- Carries the control devices, about 3 kg, upright inside a welding machine's bed.
- It stands on a sheet floor with two M6 weld nuts, 285 mm either side of the middle and 25 mm in front of the panel's back.
- Positions below are from the middle and above the floor, seen from the front.
- Device rail, 420 mm long: M4 screws at -260, -60 and 140, height 122.
- Earth bar: M4 screws at 136 and 264, height 42. It must be in electrical contact with the panel.
- Circuit board on spacers: M3 threads at 170 and 260, heights 92 and 152.
- It slides in from the front through an opening 655 wide and 240 high, over a sill 6 mm above the floor.
- The back can't be reached once it is in.
- Dry, with some dust. 60 a year.

Nobody can hold a nut behind this panel, so every device screws into the sheet itself. That sets the thickness: 4 mm of S235 gives M4 more than five threads and M3 eight. It also lets the plate stand on its lower edge alone.

The plate is 600 × 224 mm, which leaves room to lift it over the sill. One 42 mm foot is bent forward along the bottom, where a long key reaches its two screws from the opening. Their holes are 7 mm, for some play over the weld nuts.

Laser cutting and one bend suit 60 a year, with no tool to make. The holes are tapped before plating. I choose 8 µm of zinc over paint because the earth bar then touches conducting metal without masking.

The model, in CadQuery:

```python
"""Control panel. The origin is the middle of the plate's back, 112 mm above the floor; y is up and z points to the front."""

import cadquery as cq

BOARD_W = 600
BOARD_H = 224
BOARD_T = 4
BOARD_FOOT = 42
BOARD_SCREWS = [(-285, 25), (285, 25)]
DIN_AT = (-60, 10, 0)
DIN_SCREWS = [(-200, 0), (0, 0), (200, 0)]
EARTH_BAR_AT = (200, -70, 0)
EARTH_BAR_SCREWS = [(-64, 0), (64, 0)]
PCB_AT = (215, 10, 0)
PCB_HOLES = [(x, y) for x in (-45, 45) for y in (-30, 30)]


def drilled(plane, at, points, d, depth):
    return cq.Workplane(plane, origin=at).pushPoints(points).circle(d / 2).extrude(depth)


def electrical_panel():
    """Sheet on z = 0 with a foot bent up along its lower edge at an inner radius of BOARD_T."""
    low, t = -BOARD_H / 2, BOARD_T
    panel = (
        cq.Workplane("YZ")
        .moveTo(BOARD_H / 2, 0)
        .lineTo(low + 2 * t, 0)
        .tangentArcPoint((low, 2 * t), relative=False)
        .lineTo(low, BOARD_FOOT)
        .lineTo(low + t, BOARD_FOOT)
        .lineTo(low + t, 2 * t)
        .tangentArcPoint((low + 2 * t, t), relative=False)
        .lineTo(BOARD_H / 2, t)
        .close()
        .extrude(BOARD_W / 2, both=True)
    )
    return panel.cut(drilled("XZ", (0, low + t, 0), BOARD_SCREWS, 7, t))


result = (
    electrical_panel()
    .cut(drilled("XY", DIN_AT, DIN_SCREWS, 4, BOARD_T))
    .cut(drilled("XY", EARTH_BAR_AT, EARTH_BAR_SCREWS, 4, BOARD_T))
    .cut(drilled("XY", PCB_AT, PCB_HOLES, 3, BOARD_T))
)
```
